Ultrasonic discs throw up small fountains inside a fogger. The fog should leave through a pipe overhead, but the splashes should not. This part stands between them.

Datum: the pipe's axis, at the lower ends of two hanging bosses.
- Bosses: 7.5 mm across, 42 mm to each side of the axis, for 3.5 mm tapping screws from below.
- The pipe's 64 mm mouth is in a flat roof 16 mm above the datum.
- Six fountains rise on a circle of 50 mm radius, from a surface about 70 mm below.
- A round wall of about 133 mm inside diameter surrounds the space. Fog rises between it and this part.
- The fog passage must not be narrower than the pipe, 3,200 mm².
- Constantly wet with oxidising disinfectant.
- 1,000 a year.

A disc under the pipe's mouth stops drops that fly straight up, while fog turns round its edge. Its diameter is the main choice. At 104 mm it reaches 20 mm past the mouth all round and just covers the fountains' axes. It leaves a ring of π/4 × (133² - 104²) = 5,400 mm² to the wall, more than the pipe's own area. The tightest place is the gap under the mouth. Over a flat disc at the datum it is 16 mm: π × 64 × 16 = 3,200 mm², just the pipe's own area, with nothing to spare.

The disc is 2 mm thick. Its rim slopes down by 5 mm, so that liquid reaching it runs off the edge and drips back, and the slope stiffens the disc too. Below the rim about 61 mm stay free for the fountains.

A flat disc does not keep the fog passage open. If only its outer 4 mm slope, a layer of about 3 mm can stand on the middle, 96 mm across, before it spills over. That cuts the gap under the mouth to π × 64 × 13 = 2,600 mm², 600 mm² too little. So the disc falls by 4 mm from its centre to the start of the rim. Liquid that still stands 3 mm deep at the start of the rim then lies level, 1 mm below the datum. The gap at the mouth's edge is 17 mm above it, or π × 64 × 17 = 3,400 mm².

Round each screw hole a flat pad, 11 mm across, reaches up to the boss. It is hollow below, so that the screw's head bears on 2 mm of plastic, and a screw 9.5 mm long still has 7.5 mm in the boss.

Polypropylene stands constant wetting by the disinfectant. The shape is moulded in a plain two-part tool, and two 3.8 mm holes take the screws. The only load is splashing, so no ribs are needed.

The part in FreeCAD (millimetres):

```python
"""Baffle. Keeps the splashes of the discs out of the chimney."""

import FreeCAD as App
import Part
from FreeCAD import Vector

SIDES = (1, -1)
BAFFLE_D = 104
BAFFLE_SCREWS = [(0, s * 42) for s in SIDES]

r = BAFFLE_D / 2
profile = [(0, 0), (r - 4, -4), (r, -9), (r - 2.3, -9), (r - 4.8, -6), (0, -2)]  # falls from its centre, so that no deep layer stands under the mouth
points = [Vector(x, 0, z) for x, z in profile]
face = Part.Face(Part.makePolygon(points + points[:1]))
baffle = face.revolve(Vector(0, 0, 0), Vector(0, 0, 1), 360)

# flat pads up to the bosses, hollow below for the screws' heads
pads = [Part.makeCone(5.7, 5.5, 4.5, Vector(x, y, -4.5)) for x, y in BAFFLE_SCREWS]
baffle = baffle.multiFuse(pads).removeSplitter()
for x, y in BAFFLE_SCREWS:
    baffle = baffle.cut(Part.makeCone(4.2, 4, 6, Vector(x, y, -8)))
    baffle = baffle.cut(Part.makeCylinder(3.8 / 2, 11, Vector(x, y, -10)))

result = baffle.removeSplitter()
Part.show(result)
```
